This bracket hangs a drone's camera mount from a vibration-damped plate. Datum: where the roll axis meets the bracket's front face; x across, z up, distances ahead measured forward.

- The plate's underside is at z = 91. M3 bolts pass it at x = 0, 46 and 80 mm ahead. Rubber balls beside it leave 24 mm of width.
- The roll bearing's housing has a 15 mm barrel through the bracket, a 28 mm flange in front and tapped M3 holes at x = ±11.
- A servo, 40.4 x 20 mm, stands upright with its output forward at x = 2, z = 65, and 10.1 mm from its upper end. Its ears have M3 holes on 49.5 x 10 mm and rest on the front.
- Two stop posts take M3 screws at x = ±10, z = 21.6.
- Yoke and camera weigh 0.37 kg, about 97 mm ahead. Landings reach 3 g.
- 20 a year.

The bearing, servo and stops share one upright face, and the fixing plate lies square to it. One bend in a sheet gives both, and laser cutting places all the holes of the face together. I use 5052-H32, which bends without cracking, 3 mm thick.

Above the bearing, the weakest section is beside the servo's window, where 36 - 20.7 = 15.3 mm of width remains, or 23 mm³. At 3 g the load is 11 N, so the stress is 11 x 97/23 = 46 MPa, about a quarter of the sheet's yield.

The flange is 22 mm wide, to pass between the rubber balls, and reaches 87 mm ahead of the front face to take both bolts. The upright is 36 mm wide and stops short of the bend with rounded shoulders.

The servo's ear holes are tapped in the 3 mm sheet, which saves four nuts behind it. The hole for the bearing barrel is 15.25 mm.

The model, in CadQuery:

```python
"""Hanger. The brief's datum lies at (0, -86, 150) here; forward is -y and up is z."""

from math import cos, radians, sin
import cadquery as cq

M3, M3_CLEAR, M3_CLOSE = 3, 3.4, 3.2
PLATE = 2
HUB_Z = 225
FLOOR_Z = HUB_Z + PLATE
DAMPER_Y = -158
DAMPER_GAP = 14
FLOAT_Z = FLOOR_Z + DAMPER_GAP
SERVO_L = 40.4
SERVO_W = 20
SERVO_AXIS = 10.1
EAR_PITCH = (49.5, 10)
SERVO_MID = SERVO_AXIS - SERVO_L / 2
EAR_HOLES = [(SERVO_MID + sx * EAR_PITCH[0] / 2, sy * EAR_PITCH[1] / 2) for sx in (-1, 1) for sy in (-1, 1)]
SERVO_WINDOW = (SERVO_L + 0.7, SERVO_W + 0.7)
AXIS_Z = 150
HANGER_Y, HANGER_T, HANGER_W, HANGER_BEND = -86, 3, 36, 3
HANGER_FOOT, HANGER_FLANGE_W, HANGER_SHOULDER, HANGER_CORNER = 16, 22, 7, 5
HANGER_SCREW_Y = (-8, 26)  # from the dampers' middle
ROLL_SERVO_X, ROLL_SERVO_Z = 2, 215
HOUSING_SCREW_R = 11
YOKE_H = 20
ROLL_LIMIT = 32
STOP_X = 10
STOP_D = 6
STOP_Z = AXIS_Z + (YOKE_H / 2 + STOP_D / 2 + STOP_X * sin(radians(ROLL_LIMIT))) / cos(radians(ROLL_LIMIT))
HOUSING_HOLE_D = 15.25


def polar(r, angle):
    return r * cos(radians(angle)), r * sin(radians(angle))


HANGER_EARS = [(ROLL_SERVO_X + y, ROLL_SERVO_Z + x) for x, y in EAR_HOLES]
HOUSING_SCREWS = [polar(HOUSING_SCREW_R, a) for a in (0, 180)]
STOPS = [(s * STOP_X, STOP_Z) for s in (-1, 1)]
HANGER_END = DAMPER_Y + HANGER_SCREW_Y[0] - 7


def hanger_upright():
    """The hanger's upright, seen from the front, up to its shoulders."""
    window = (
        cq.Workplane("XZ", origin=(ROLL_SERVO_X, HANGER_Y, ROLL_SERVO_Z + SERVO_MID))
        .rect(*SERVO_WINDOW[::-1])
        .extrude(-HANGER_T)
        .edges("|Y")
        .fillet(0.5)
    )
    return (
        cq.Workplane("XY", origin=(0, HANGER_Y, AXIS_Z - HANGER_FOOT))
        .box(HANGER_W, HANGER_T, FLOAT_Z - HANGER_SHOULDER - AXIS_Z + HANGER_FOOT, centered=(True, False, False))
        .edges("|Y and <Z")
        .fillet(14)
        .edges("|Y and >Z")
        .fillet(HANGER_CORNER)
        .cut(window)
    )


upright = hanger_upright()
hanger = (
    cq.Workplane("YZ")
    .polyline([
        (HANGER_Y, FLOAT_Z - HANGER_SHOULDER),
        (HANGER_Y + HANGER_T, FLOAT_Z - HANGER_SHOULDER),
        (HANGER_Y + HANGER_T, FLOAT_Z),
        (HANGER_END, FLOAT_Z),
        (HANGER_END, FLOAT_Z - HANGER_T),
        (HANGER_Y, FLOAT_Z - HANGER_T),
    ])
    .close()
    .extrude(HANGER_FLANGE_W / 2, both=True)
    .edges(cq.selectors.NearestToPointSelector((0, HANGER_Y + HANGER_T, FLOAT_Z)))
    .fillet(HANGER_BEND + HANGER_T)
    .edges(cq.selectors.NearestToPointSelector((0, HANGER_Y, FLOAT_Z - HANGER_T)))
    .fillet(HANGER_BEND)
    .edges("|Z and <Y")
    .fillet(HANGER_CORNER)
    .union(upright)
)

front = cq.Workplane("XZ", origin=(0, HANGER_Y, 0))
hanger = (
    hanger
    .cut(front.pushPoints(HANGER_EARS).circle(M3 / 2).extrude(-HANGER_T))
    .cut(front.pushPoints([(0, AXIS_Z)]).circle(HOUSING_HOLE_D / 2).extrude(-HANGER_T))
    .cut(
        front.pushPoints([(x, AXIS_Z + z) for x, z in HOUSING_SCREWS] + STOPS)
        .circle(M3_CLOSE / 2)
        .extrude(-HANGER_T)
    )
    .cut(
        cq.Workplane("XY", origin=(0, DAMPER_Y, FLOAT_Z))
        .pushPoints([(0, y) for y in HANGER_SCREW_Y])
        .circle(M3_CLEAR / 2)
        .extrude(-HANGER_T)
    )
)

result = hanger
```
